Inside a copper socket, something has to press on a round pin and carry 30 A across the gap, at up to 115 °C for the life of a solar plant. That is this part.

Take the socket's mouth as datum. The socket's bore is 4.58 mm. A rolled-in edge at 0.5 mm and four dimples at 11.2 mm bound the space lengthwise. The pin is 4.0 mm in diameter with a tip rounded over 1.5 mm. It normally reaches 6 mm deep, but only 5 mm when all play is taken up, and the part must still touch its full diameter then. Total resistance of the connector is limited to 0.35 milliohm, so many contact points are welcome. Plugging should stay easy: keep this part's drag near 5 N. Yearly need: 500,000.

Only 0.29 mm lies between pin and socket, so the spring must be thin, conductive and slow to relax when hot. Beryllium copper strip, 0.15 mm thick, meets all three. It is stamped in a progressive die, tinned, and rolled into an eleven-sided hoop, so each leaf grows from a flat.

Eleven leaves share the current, 2.7 A each. They point towards the mouth, with crests 1.9 mm from their toes. The crests thus lie about 2.5 mm into the socket, and the pin's full diameter, at 3.5 mm in the worst case, still covers them by 1 mm.

The free crests stand on a 3.72 mm circle, so the pin lifts each by 0.14 mm. The toe then bears on the socket and the leaf works as a beam held at both ends: about 1.4 N. With friction of 0.3, the drag is 11 x 1.4 x 0.3 = 4.6 N. Strain is about 0.43%, which only a hard temper bears, so the temper must be proven.

The model, in build123d:

```python
"""Contact band. x runs into the socket from the leaves' toes, which lie 0.6 mm inside the socket's mouth when the hoop rests on the dimples."""

from collections import namedtuple
from math import radians, tan
from build123d import *

SOCKET_L = 35
BARREL_D = 5.5
Spring = namedtuple("Spring", "sides inside radius strip start end leaves")  # leaves need flats, so a hoop is many-sided
KNEE = 0.25  # from a hoop to a leaf's first bend
BAND_L, BAND_SEAM, LEAF_L = 10.6, 0.22, 7
CREST_AT, CREST_H, TOE = 1.9, 0.22, 0.02  # drawn free: the pin spreads the crests by 0.14, and the toes bear on the socket
BAND = Spring(11, 2.08, 0.7, 0.15, LEAF_L + KNEE, BAND_L, [(range(11), [(LEAF_L + KNEE, 0), (LEAF_L, 0), (CREST_AT, CREST_H), (0, -TOE)])])
UPRIGHT = (Align.CENTER, Align.CENTER, Align.MIN)


def flat_width(spring):
    return 2 * (spring.inside - spring.radius) * tan(radians(180 / spring.sides))


spring = BAND
seam = BAND_SEAM

turn = 360 / spring.sides
with BuildPart() as part:
    with BuildSketch(Plane.YZ.offset(spring.start)) as wall:
        RegularPolygon(spring.inside + spring.strip, spring.sides, major_radius=False, rotation=turn / 2 - 90)
        fillet(wall.vertices(), spring.radius + spring.strip)
        offset(amount=-spring.strip, mode=Mode.SUBTRACT)
    extrude(amount=spring.end - spring.start)
    for flats, path in spring.leaves:
        with BuildSketch(Plane.XZ.shift_origin((0, 0, -spring.inside))):
            Polygon(*[(x, z - spring.strip) for x, z in path], *reversed(path), align=None)
        leaf = extrude(amount=flat_width(spring) / 2, both=True, mode=Mode.PRIVATE)
        add([leaf.rotate(Axis.X, turn * k) for k in flats])
    Box(SOCKET_L, seam, BARREL_D, align=UPRIGHT, mode=Mode.SUBTRACT)

result = part.part
```
